The battery box of a mulcher needs a top that keeps tools in and cuttings out, and that lifts away when the batteries are serviced.

Heights are from the box's rim, which measures 238 mm front to back and 556 mm across outside.
- The batteries' strap ends 2 mm below the rim.
- A lid hinges at the front, on 2.5 mm rivets at 42.5 mm height, 166 and 204 mm each side of the middle.
- Two latches at the rear: rivets at 8.3 and 13.8 mm height, 196 mm each side.
- Four thumb screws through the box's front and rear walls hold the tray, 11 mm below the rim and 218 mm each side. They turn into M6 tabs, 24 mm wide and 5 mm thick: separate pieces, welded under the tray's floor 5.3 mm in from the box's front and 3.3 mm in from its rear.
- The lid's front edge ends at 55 mm and its rear edge at 29 mm. Its roof's underside is flat at 75.5 mm for the first 117 mm, then slopes to 46.5 mm at the rear. Its side skirts hang outside this part.
- Hand tools, about 5 kg. Rain and vibration.
- 300 a year.

The tray is also the upper half of the box, so its walls stand flush with the box's outside and its floor rests on the rim. Five kilograms spread over a floor held at all four edges ask little, and a light tray is easier to lift off. I use 1.5 mm DC01, which folds cleanly.

It is one laser-cut blank with four walls folded up. The front wall is 53 mm high for the hinges. The rear one is 29 mm, so that the latches pull across the lid's seam. The side walls follow the lid's roof about 2.5 mm below it, at 73 mm and then down to 44 mm.

The corners stay open by 0.5 mm, and at the foot, where two folds meet, by a notch 5 mm each way. That lets the last walls fold past the first and saves a weld at each corner; the lid's skirts cover the sides, but not the corners. So the tray as drawn doesn't keep cuttings out: those finer than 5 mm come in at the notches, with some rain, and those finer than 2 mm through the slit between the front wall and the lid's edge. The notches must be filled with seam sealer after painting, and the front wall made 54 mm high, which leaves 1 mm under the lid. What is finer still comes in, and water no longer runs out at the notches, so the tray wants brushing and wiping out now and then. All rivet holes are cut in the flat at 2.7 mm.

The model, in CadQuery:

```python
"""Tray, placed as on the machine: z is the height above the ground, with the box's rim at 508; x runs to the rear, with the box's front at 162."""

import cadquery as cq

SIDES = (-1, 1)  # left, right
THIN_T = 1.5
TUB_Y = 278
TUB_REAR = 400
BOX_FRONT, BOX_TOP = 162, 508
LID_Z = 585
LID_RIDGE = 279
LID_EAVE = 556
HINGE_Z = 562
HINGE_Y = 185
HINGE_RIVETS = (38, 11.5)  # spacing along the pin, distance from it
LATCH_Y, LATCH_Z, LID_SEAM = 196, 528.3, 537
RIVET_HOLE = 2.7
TOGGLE_LATCH_HX = [-6.5, -12]  # the latch's rivet holes, from its lever's pivot

HINGE_HOLES = [(s * HINGE_Y + a * HINGE_RIVETS[0] / 2) for s in SIDES for a in SIDES]
LATCH_HOLES = [(s * LATCH_Y, LATCH_Z + x) for s in SIDES for x in TOGGLE_LATCH_HX]

t, front, rear = THIN_T, BOX_FRONT, TUB_REAR
edge, knee = TUB_Y - 2 * t, BOX_TOP + 2 * t + 2


def bent(workplane, a, b):
    """The section of the folded floor, with its upturned edges' outsides at a and b; the inside radius is t."""
    return (
        workplane.moveTo(a, knee)
        .lineTo(a, BOX_TOP + 2 * t)
        .tangentArcPoint((2 * t, -2 * t))
        .lineTo(b - 2 * t, BOX_TOP)
        .tangentArcPoint((2 * t, 2 * t))
        .lineTo(b, knee)
        .lineTo(b - t, knee)
        .lineTo(b - t, BOX_TOP + 2 * t)
        .tangentArcPoint((-t, -t))
        .lineTo(a + 2 * t, BOX_TOP + t)
        .tangentArcPoint((-t, t))
        .lineTo(a + t, knee)
        .close()
    )


tray = bent(cq.Workplane("XZ"), front, rear).extrude(edge - 2, both=True)
tray = tray.union(
    bent(cq.Workplane("YZ", origin=(front + 2 * t + 2, 0, 0)), -TUB_Y, TUB_Y).extrude(rear - front - 4 * t - 4)
)
for x, top in ((front, HINGE_Z - 1), (rear - t, LID_SEAM)):
    wall = cq.Workplane("XY", origin=(x, 0, knee)).box(
        t, 2 * (TUB_Y - t - 0.5), top - knee, centered=(False, True, False)
    )
    tray = tray.union(wall)
for y in (-TUB_Y, TUB_Y - t):
    side = (
        cq.Workplane("XZ", origin=(0, y, 0))
        .polyline([(front, knee), (rear, knee), (rear, LID_EAVE - 4), (LID_RIDGE, LID_Z - 4), (front, LID_Z - 4)])
        .close()
        .extrude(-t)
    )
    tray = tray.union(side)
for x, points in ((front, [(y, HINGE_Z - HINGE_RIVETS[1]) for y in HINGE_HOLES]), (rear - t, LATCH_HOLES)):
    rivets = cq.Workplane("YZ", origin=(x, 0, 0)).pushPoints(points).circle(RIVET_HOLE / 2).extrude(t)
    tray = tray.cut(rivets)

result = tray
```
